- Body of a robot's left hand: joins four fingers and a thumb to the forearm and guides their tendons.
- Datum: wrist centre; x to the back of the hand, y to the little finger, z up the arm.
- Forearm spar, 6 × 28 mm, ends at z −1; M3 cross threads at z 7 and 17.
- Wrist ring: bore 36.5, from z 0 to 24.
- Finger block meets it at z −56; its two lugs end at x 8 and take screws at y ±18, z −51.
- Thumb pin, 3 mm, at (−32, −49, −49), along (0.96, −0.27, −0.04). The thumb points along (−0.25, −0.82, −0.52); its tongue is 6.5 wide.
- Ten tendons, 0.6 mm, enter in rows at x −12 and −5.5, 4.5 apart. Each carries a spring 6.4 × 22 that travels up to 9 mm.
- Two more cords, 0.6 mm, bend the thumb's tip. They are knotted in the thumb's fork, 5 mm to either side of its middle, and lie round the pin at a radius of 5.
- Tendons pull up to 240 N in all; the hand holds 0.3 kg.
- 50 a year.

Ten tendon paths and a thumb set at a compound angle would take many set-ups to machine. Sintered PA12 gives them in one piece, and at 50 a year needs no tool.

The body is a shell with 3 mm walls, open toward the finger block, so the fingers' springs go in from there. A 3 mm web across the wrist has ten eyes of 2 mm, flared on the hand's side, which keep the tendons apart.

The neck is 36 mm across and slips into the wrist ring. A slot 6.4 by 28.4 mm takes the spar with 0.2 mm of play on each side, and two cross holes let M3 screws clamp neck and spar together. A slot of the spar's own 6 mm would have no play, and sintering can leave it 0.2 mm or more too narrow for the spar to go in. The screws draw the neck against the spar's back, so the play doesn't leave the hand loose.

The thumb stands on a mound with a fork, whose 7 mm slot leaves its tongue 0.5 mm of play. Behind it run two wells of 7 mm bore for the thumb's springs. At their floors the tendons turn by 49° and 39° into 3 mm holes toward the wrist. The mouths of these holes are rounded to 1 mm, since over sharp edges cord and plastic would wear each other. Where the finger block's lugs enter, the wall is thickened inward to x 8, leaving 3 mm under the screw heads.

The model, in CadQuery:

```python
"""Left palm."""

import math
import cadquery as cq

FOREARM = 245
CLEAR = {2: 2.4, 3: 3.4, 4: 4.5, 5: 5.5}
KNURL = 0.08
ARM_WEB = 3
WRIST_SCREWS = (-228, -238)
TENDON_R = 5
TENDON_D = 0.6
FINGER_W = 16
FINGER_R = 7
FORK_DEEP = 9.5
FORK_PLAY = 0.5
FINGER_PIN = 3
ROOT_W = 6.5
GROOVE_W = 1
KNUCKLE_LANE = 5
KNOT_D = 2
KNOT_AT = (3.6, 3.2)
THUMB_WELL = (7, 42)
WRIST_ROWS, WRIST_PITCH, EYE_D, EYE_WEB = (-12, -5.5), 4.5, 2, 3  # eyes that keep the tendons apart
PALM_L = 56
CUFF_L = 24
CUFF_D = 43
PALM_NECK_D = 36
THUMB_AT, THUMB_WAY, THUMB_BACK = (-32, -49, -49), (-0.25, -0.82, -0.52), (-0.1, -0.5, 0.85)  # at full curl its pad meets the side of the index
KNUCKLE_SCREWS = (-18, 18)
PALM = [(-62, 12.5, -38, 38, 4), (-44, (-16, 14), -37, 37, 3.6), (-24, (-20, 16), -31, 31, 3), (-8, 19, -22, 22, 2.2), (6, 19, -19, 19, 2)]
FAR = 2000


def cuboid(xs, ys, zs):
    """A box between pairs of coordinates; one number stands for plus and minus."""
    (x0, x1), (y0, y1), (z0, z1) = (v if isinstance(v, tuple) else (-v, v) for v in (xs, ys, zs))
    return cq.Workplane("XY").box(x1 - x0, y1 - y0, z1 - z0, centered=False).translate((x0, y0, z0))


def lathe(points):
    """A turned outline of (radius, z) points."""
    return cq.Workplane("XZ").polyline(points).close().revolve(360, (0, 0, 0), (0, 1, 0))


def eased(keys, rows, at):
    """The row at a key, on curves that pass through the rows and never overshoot them."""
    k = min(max(sum(key <= at for key in keys) - 1, 0), len(keys) - 2)
    h = keys[k + 1] - keys[k]
    t = min(max((at - keys[k]) / h, 0), 1)

    def slope(j, i):
        p, q = ((rows[n + 1][i] - rows[n][i]) / (keys[n + 1] - keys[n]) for n in (max(j - 1, 0), min(j, len(keys) - 2)))
        return 2 * p * q / (p + q) if p * q > 0 else 0

    return [(1 + 2 * t) * (1 - t) ** 2 * a + t * (1 - t) ** 2 * h * slope(k, i) + t * t * (3 - 2 * t) * b + t * t * (t - 1) * h * slope(k + 1, i) for i, (a, b) in enumerate(zip(rows[k], rows[k + 1]))]


def sections(rows, inset, step):
    """Evenly spaced rows (z, x0, x1, y0, y1, fullness), set in from the surface by inset."""
    rows = [(z, *(x if isinstance(x, tuple) else (-x, x)), y0, y1, n) for z, x, y0, y1, n in rows]
    run = [0]
    for a, b in zip(rows, rows[1:]):
        run.append(run[-1] + math.hypot(b[0] - a[0], max(abs(b[i] - a[i]) for i in range(1, 5))))
    count, out = max(round(run[-1] / step), 10), []
    for k in range(count + 1):
        a, row, b = (eased(run, rows, run[-1] * k / count + d) for d in (-4, 0, 4))
        flare = [(-1) ** i * (b[i] - a[i]) / (b[0] - a[0]) for i in range(1, 5)]
        rise = inset * math.sin(math.atan(sum(flare) / 4))
        out.append((row[0] + rise, *(row[i] + (-1) ** i * (s * rise - inset * math.hypot(1, s)) for i, s in enumerate(flare, 1)), row[5]))
    low, high = rows[0][0] + inset, rows[-1][0] - inset
    inner = [r for r in out[1:-1] if low + 0.5 < r[0] < high - 0.5]
    return [(low, *out[out.index(inner[0]) - 1][1:]), *inner, (high, *out[out.index(inner[-1]) + 1][1:])]


def sculpt(rows, inset=0.0, step=9, points=24):
    """A smooth solid along z through the rows."""
    wires = []
    for z, x0, x1, y0, y1, n in sections(rows, inset, step):
        ring = []
        for k in range(points):
            t = math.tau * k / points
            u, v = -math.sin(t), math.cos(t)
            r = (abs(u) ** n + abs(v) ** n) ** (-1 / n)
            ring.append(cq.Vector((x0 + x1 + (x1 - x0) * r * u) / 2, (y0 + y1 + (y1 - y0) * r * v) / 2, z))
        edge = cq.Edge.makeSpline(ring, periodic=True, parameters=list(range(points + 1)))
        wires.append(cq.Wire.assembleEdges([edge]))
    return cq.Workplane(obj=cq.Solid.makeLoft(wires))


way, back = cq.Vector(*THUMB_WAY), cq.Vector(*THUMB_BACK)
THUMB = cq.Location(cq.Plane(THUMB_AT, xDir=way.cross(back).cross(way), normal=way * -1))


def thumb_base():
    """The ribbed mound and the knuckle on it, in the thumb's frame."""
    mound = lathe([
        (0, FORK_DEEP), (10, FORK_DEEP), (11.117, 10.493),
        *[(12 + k * 0.55 + 0.9 * (k % 2), 18 + 2.5 * k) for k in range(11)],
        (13, 56), (0, 56),
    ])
    half = FINGER_R - 1
    angle = math.atan2(12, half) - math.acos(FINGER_R / math.hypot(half, 12))
    x, z = FINGER_R * math.cos(angle), FINGER_R * math.sin(angle)  # where the flanks touch the round end
    knuckle = (
        cq.Workplane("XZ")
        .moveTo(x, z)
        .lineTo(half, 12)
        .lineTo(-half, 12)
        .lineTo(-x, z)
        .threePointArc((0, -FINGER_R), (x, z))
        .close()
        .extrude(FINGER_W / 2, both=True)
    )
    return mound.union(knuckle)


def knuckle_cuts():
    """Slot and pin hole for the next link, grooves round the pin, and a socket across them for the cords' knots."""
    slot = cuboid(20, (ROOT_W + FORK_PLAY) / 2, (-20, FORK_DEEP))
    pin = cq.Workplane("XZ").circle((FINGER_PIN - KNURL) / 2).extrude(9, both=True)
    core = cq.Workplane("XZ").circle(TENDON_R - TENDON_D / 2).extrude(10, both=True)
    grooves = (
        cq.Workplane("XY", origin=(0, 0, -10))
        .pushPoints([(0, -KNUCKLE_LANE), (0, KNUCKLE_LANE)])
        .rect(20, GROOVE_W)
        .extrude(16.2)
        .cut(core)
    )
    knots = cq.Workplane("XZ").center(*KNOT_AT).circle(KNOT_D / 2).extrude(FINGER_W / 2, both=True)
    return slot, pin, grooves, knots


def tendon_bend(length):
    """A hole from the floor of a thumb's well, its mouth rounded to 1 mm where the tendon turns into it."""
    r = EYE_D / 2 + 0.5
    return (
        cq.Workplane("XZ")
        .lineTo(r + 1.2, 0)
        .lineTo(r + 1.2, 1.8)
        .lineTo(r + 1, 1.8)
        .threePointArc((r + 1 - math.sqrt(0.5), 2.8 - math.sqrt(0.5)), (r, 2.8))
        .lineTo(r, length)
        .lineTo(0, length)
        .close()
        .revolve(360, (0, 0, 0), (0, 1, 0))
    )


def make_palm():
    part = sculpt(PALM, step=6).intersect(cuboid(FAR, FAR, (-PALM_L, 0)))
    part = part.union(thumb_base().val().moved(THUMB))
    part = part.union(cq.Workplane("XY").circle(PALM_NECK_D / 2).extrude(CUFF_L))

    hollow = (
        sculpt(PALM, 3, step=6)
        .cut(cuboid(FAR, FAR, (-EYE_WEB, 20)))
        .cut(cuboid((8, 30), 24, (-70, 10 - PALM_L)))
    )
    part = part.cut(hollow)
    part = part.cut(cuboid(ARM_WEB + 0.2, 14.2, (-4, CUFF_L)))  # the wrist spar, with 0.2 of play on each side
    tendons = (
        cq.Workplane("XY")
        .circle((PALM_NECK_D - 3) / 2)
        .extrude(CUFF_L)
        .intersect(cuboid((-15, 0), 2 * WRIST_PITCH + 1.5, FAR))
    )
    part = part.cut(tendons)

    # a heel that stops the thumb when straight
    part = part.union(cuboid((0, 5.5), FINGER_W / 2 - 0.5, (-8.8, 0)).val().moved(THUMB))
    for tool in knuckle_cuts():
        part = part.cut(tool.val().moved(THUMB))

    r, flare = EYE_D / 2, 0.6
    eye = lathe([(0, 0), (r + flare, 0), (r, 1), (r, EYE_WEB), (0, EYE_WEB)])
    well_r, well_end = THUMB_WELL[0] / 2, THUMB_WELL[1] + 1
    well = lathe([(0, FORK_DEEP), (well_r, FORK_DEEP), (well_r, well_end - 2), (well_r - 2, well_end), (0, well_end)])
    for s, row in zip((-1, 1), WRIST_ROWS):
        for k in range(-2, 3):
            part = part.cut(eye.translate((row, WRIST_PITCH * k, -EYE_WEB)))
        part = part.cut(well.val().moved(THUMB * cq.Location((s * TENDON_R, 0, 0))))
        wrist = cq.Vector(row, -2 * WRIST_PITCH, -EYE_WEB)
        floor = cq.Vector(*(THUMB * cq.Location((s * TENDON_R, 0, THUMB_WELL[1]))).toTuple()[0])
        run = wrist - floor
        part = part.cut(tendon_bend(run.Length - 5).val().moved(cq.Location(cq.Plane(floor, normal=run))))

    cuff_holes = (
        cq.Workplane("YZ", origin=(CUFF_D / 2 - 2, 0, 0))
        .pushPoints([(0, FOREARM + z) for z in WRIST_SCREWS])
        .circle(CLEAR[3] / 2)
        .extrude(-CUFF_D / 2)
    )
    knuckle_seats = cq.Workplane("YZ", origin=(11, 0, 5 - PALM_L)).pushPoints([(y, 0) for y in KNUCKLE_SCREWS])
    return (
        part.cut(cuff_holes)
        .cut(knuckle_seats.circle(CLEAR[3] / 2).extrude(-4))
        .cut(knuckle_seats.circle(6.4 / 2).extrude(10))
    )


result = make_palm()
```
